Fitters reach the shoulder screws of a painting robot through a round opening of 176 mm in a cast hub, and this piece closes it against overspray. It seats through a 1 mm rubber gasket on a machined land 224 mm across and is held by six M5 button-head screws on a 202 mm circle, the first at 30° from the arm's length. A hose conduit passes 8 mm outside the land, coming down to 4 mm at a clip about 50 mm beyond the rim, and a 2 mm chafe pad is glued to the piece beneath it; there is no load beyond the pressure of the gasket and an occasional knock, and 200 a year are needed.

A flat disc is enough, since the land is flat and nothing has to bulge outward. It is laser-cut from 5052 aluminium sheet, which does not rust where the conduit wears through the paint, and then tumbled to take off the sharp edges.

The diameter is 220 mm. That stays inside the machined land and overlaps the opening by 22 mm all round.

The thickness is 3 mm. The screws stand 101 mm apart, and the sheet must press the gasket between them. With the gasket, the chafe pad reaches 6 mm above the land and the 2.75 mm screw heads reach 6.75 mm, which leaves 1.25 mm to the conduit where it runs at 8 mm. Over the screw nearest its clip it has come down to about 7.4 mm, which leaves only 0.6 mm. A 4 mm spacer under that clip, with a screw 4 mm longer, would hold the conduit at 8 mm and give this head 1.25 mm as well.

Six holes of 5.5 mm clear the M5 screws. Each leaves 6.25 mm of metal to the rim.

CAD program (CadQuery, mm):

```python
"""Shoulder cover."""

import math
import cadquery as cq

CLEAR = {3: 3.4, 4: 4.5, 5: 5.5, 6: 6.6, 8: 9, 10: 11, 12: 13.5, 16: 18}  # ISO 273, medium; M16 is 0.5 over it


def polar(radius, angle):
    return radius * math.cos(math.radians(angle)), radius * math.sin(math.radians(angle))


def spaced(count, first=0):
    return [first + 360 * k / count for k in range(count)]


COVER_D = 220
COVER_T = 3
COVER_ANGLES = spaced(6, 30)
COVER_BRIM = 9

result = (
    cq.Workplane("XY")
    .circle(COVER_D / 2)
    .extrude(COVER_T)
    .faces(">Z")
    .workplane(origin=(0, 0, COVER_T))
    .pushPoints([polar(COVER_D / 2 - COVER_BRIM, a) for a in COVER_ANGLES])
    .hole(CLEAR[5])
)
```
